Operators find three controls on a carrier's corner: resume, mode key and power. They need a plate behind the heads that can name each one.

- It lies on a flat plastic facet, about 104 wide and 66 high, whose centre is 250 above the floor. A bumper juts out 35 over the facet's upper edge.
- Three devices for 22 mm holes stand in a row, 30 apart, the middle one at the facet's centre (the datum). Their heads are 28 across, and their nuts behind the facet clamp whatever lies under the heads.
- The plastic behind is a wall of about 3 mm.
- Gloved hands, dust and wiping with cleaner.
- One per carrier, 60 carriers a year.

The devices' own nuts can hold this plate, so it needs no screws, only three holes of 22.3 mm at 30 mm pitch. I laser cut it from 1 mm aluminium 5052 and anodise it black, which stands wiping better than a printed film.

At 94 x 50 it stays inside the facet by about 5 mm at each end. The heads are 28 across and leave just 2 mm between them, so there is no room for words there. A height of 40 would give a strip of 6 mm above and below the heads instead, but neither strip would do for words. Those in the upper one would lie 15 mm under a bumper that stands 34 mm out from the plate, which hides them from any eye more than 24 degrees above level; the heads would shade the lower one. So the plate has 10 mm more at its lower edge, and reaches 20 mm above the holes' centres and 30 mm below them, which still leaves about 3 mm of facet below it. I have RESUME, MODE and POWER laser marked into the black after anodising, 4 mm high, starting 10 mm below the heads, each under its own. There even the key switch, which stands 10 mm proud, leaves them in sight up to about 52 degrees: from 600 mm away, for an eye 1 m above the floor.

One millimetre is stiff enough, since three heads press it flat, and it adds little to what the devices must clamp. Corners of 6 mm radius don't catch a glove.

The part in CadQuery (millimetres):

```python
"""Legend plate; z = 0 is its front face, and the facet that it lies on is at z = -1."""

import cadquery as cq

PANEL_HOLE = 22.3

LEGEND = (94, 50)
LEGEND_TOP = 20  # above the holes' centres; the other 30 lie below them, with room for the names
LEGEND_T = 1
CONTROL_XS = (-30, 0, 30)  # laser marked under them after anodising, 4 high from y = -24 down: RESUME, MODE, POWER


def make_legend_plate():
    w, h = LEGEND
    return (
        cq.Workplane("XY")
        .center(0, LEGEND_TOP - h / 2)
        .rect(w, h)
        .extrude(-LEGEND_T)
        .edges("|Z")
        .fillet(6)
        .cut(
            cq.Workplane("XY")
            .pushPoints([(x, 0) for x in CONTROL_XS])
            .circle(PANEL_HOLE / 2)
            .extrude(LEGEND_T + 1, both=True)
        )
    )


result = make_legend_plate()
```
